The operator of our rotary table sets its tilt, 0 to 90°, by reading a scale on the right-hand trunnion. Please design the scale, which turns with the head.

Datum is the trunnion's end face. The trunnion is 100 mm in diameter, with a 30 mm bore and three M8 threaded holes on a 40 mm radius. A fixed vernier ring, 208 mm in diameter, surrounds it, with its face 0.3 mm behind the datum. The vernier has 31 lines spread over 29°, starting at the top, and relies on degree lines opposite to give 2 minutes. A steel cap with a 20 mm shank and a 32 mm head is pressed into the scale's centre from outside.

The ring has an opening that reaches out to a 97 mm radius, with a stop's nut inside. Chips must be kept out of it, but a fitter needs to get at the nut now and then.

The scale is handled, splashed with coolant and lit by machine lamps. It carries no working load. We build 40 tables a year.

A disc of 208 mm diameter matches the vernier's rim and covers the opening behind it. It is turned from C45, engraved, and satin-chromed so that it neither rusts nor dazzles.

The lines are 1° apart, 1.8 mm on the rim, with every fifth and tenth longer. They span 120°, not 90°, because at full tilt the vernier still needs 29° of lines beyond the reading. The edge next to the vernier is broken by only 0.3 mm, so the two sets of lines nearly meet.

Without figures, the operator would have to count up to 90 lines. Every tenth line therefore bears an engraved figure 4 mm high, from 0 at the first line to 90. The figures stand in the middle of the 7 mm that the rim has free beyond the longest lines, upright to an operator who faces the disc.

A 29.96 mm spigot centres the disc in the trunnion's bore. The play lets it sit 0.02 mm off centre, which is 0.7 minute at the rim.

Three M8 cap screws hold it, so it comes off for the fitter. At 13.5 mm thick, with 5.5 mm under the heads, the 8 mm heads finish flush. Their 9 mm holes allow some turning to set zero. A 20 mm hole runs through the centre and takes the cap, which keeps coolant out of the trunnion's bore.

The part in CadQuery (millimetres):

```python
"""Tilt scale."""

import math
import cadquery as cq

RUN = 0.04  # running play, off the shaft
CLEAR = {5: 5.5, 6: 6.6, 8: 9, 10: 11, 12: 13.5}
COUNTERBORE = {5: 9.5, 6: 11, 8: 14, 10: 18, 12: 20}
TICK_DEPTH, TICK_R = 0.12, 0.35  # engraved lines, shallow enough to leave blunt edges
READING_EDGE = 0.3
TRUNNION_BORE = 30
SCALE_R = 104
SCALE_T = 13.5
SCALE_SCREW_R = 40
SCALE_GRIP = 5.5
DISC_SPIGOT_L = 4
SCALE_BORE = 20
SCALE_LINES = (3, 4.5, 5.5)
SCALE_INDEX = 90
SCALE_SPAN = 120
TILT_RANGE = 90
FIGURE_W, FIGURE_H, FIGURE_LINE, FIGURE_PITCH = 2.5, 4, 0.5, 3.5
FIGURE_Z = 9  # middle of the figures, between the longest lines and the rounded edge
BARS = [(0, 1), (-1, 0.5), (1, 0.5), (0, 0), (-1, -0.5), (1, -0.5), (0, -1)]  # of a block figure, from its head to its foot
DIGITS = ["012456", "25", "02346", "02356", "1235", "01356", "013456", "025", "0123456", "012356"]  # the bars that make 0 to 9


def polar(r, angle):
    return r * math.cos(math.radians(angle)), r * math.sin(math.radians(angle))


def engrave(body, r, ticks):
    """Round-bottomed lines along a rim of radius r, from its edge at z = 0: (angle, length) each."""
    for length in sorted({length for _, length in ticks}):
        places = [polar(r + TICK_R - TICK_DEPTH, angle) for angle, l in ticks if l == length]
        body = body.cut(cq.Workplane("XY").pushPoints(places).circle(TICK_R).extrude(length))
    return body


def graduation(count, step, start, lengths):
    """Ticks with each fifth and tenth longer."""
    return [(start + k * step, lengths[(k % 5 == 0) + (k % 10 == 0)]) for k in range(count)]


def engrave_figures(body, r, z, figures):
    """Block figures round a rim of radius r, their middles at z and their heads toward the lines: (angle, value) each."""
    across, up = FIGURE_W - FIGURE_LINE, FIGURE_H - FIGURE_LINE
    cuts = []
    for angle, value in figures:
        digits = str(value)
        for k, digit in enumerate(digits):
            a = angle - math.degrees((k - (len(digits) - 1) / 2) * FIGURE_PITCH / r)
            place = cq.Plane((*polar(r, a), z), (*polar(1, a - 90), 0), (*polar(1, a), 0))
            for bar in DIGITS[int(digit)]:
                u, v = BARS[int(bar)]
                size = (FIGURE_LINE, up / 2 + FIGURE_LINE) if u else (FIGURE_W, FIGURE_LINE)
                cuts.append(cq.Workplane(place).center(u * across / 2, v * up / 2).box(*size, 2 * TICK_DEPTH).val())
    return body.newObject([body.val().cut(*cuts).clean()])


def end_disc(r, thickness, edge, bore, bore_edge=0.5):
    """A disc on a trunnion's end, centred in its bore, with a bore along z with both mouths broken."""
    spigot = (TRUNNION_BORE - RUN) / 2
    inner = bore / 2
    return (
        cq.Workplane("XZ")
        .polyline([
            (inner + bore_edge, -DISC_SPIGOT_L),
            (spigot - 0.5, -DISC_SPIGOT_L),
            (spigot, 0.5 - DISC_SPIGOT_L),
            (spigot, 0),
            (r - READING_EDGE, 0),
            (r, READING_EDGE),
            (r, thickness),
            (inner + bore_edge, thickness),
            (inner, thickness - bore_edge),
            (inner, bore_edge - DISC_SPIGOT_L),
        ])
        .close()
        .revolve(360, (0, 0, 0), (0, 1, 0))
        .faces(">Z")
        .edges(cq.selectors.RadiusNthSelector(-1))
        .fillet(edge)
    )


scale_disc = (
    end_disc(SCALE_R, SCALE_T, 1, SCALE_BORE)
    .faces(">Z")
    .workplane(origin=(0, 0, 0))
    .polarArray(SCALE_SCREW_R, 90, 360, 3)
    .cboreHole(CLEAR[8], COUNTERBORE[8], SCALE_T - SCALE_GRIP)
)
scale_disc = engrave(scale_disc, SCALE_R, graduation(SCALE_SPAN + 1, 1, SCALE_INDEX, SCALE_LINES))
scale_disc = engrave_figures(scale_disc, SCALE_R, FIGURE_Z, [(SCALE_INDEX + k, k) for k in range(0, TILT_RANGE + 1, 10)])

result = scale_disc
```
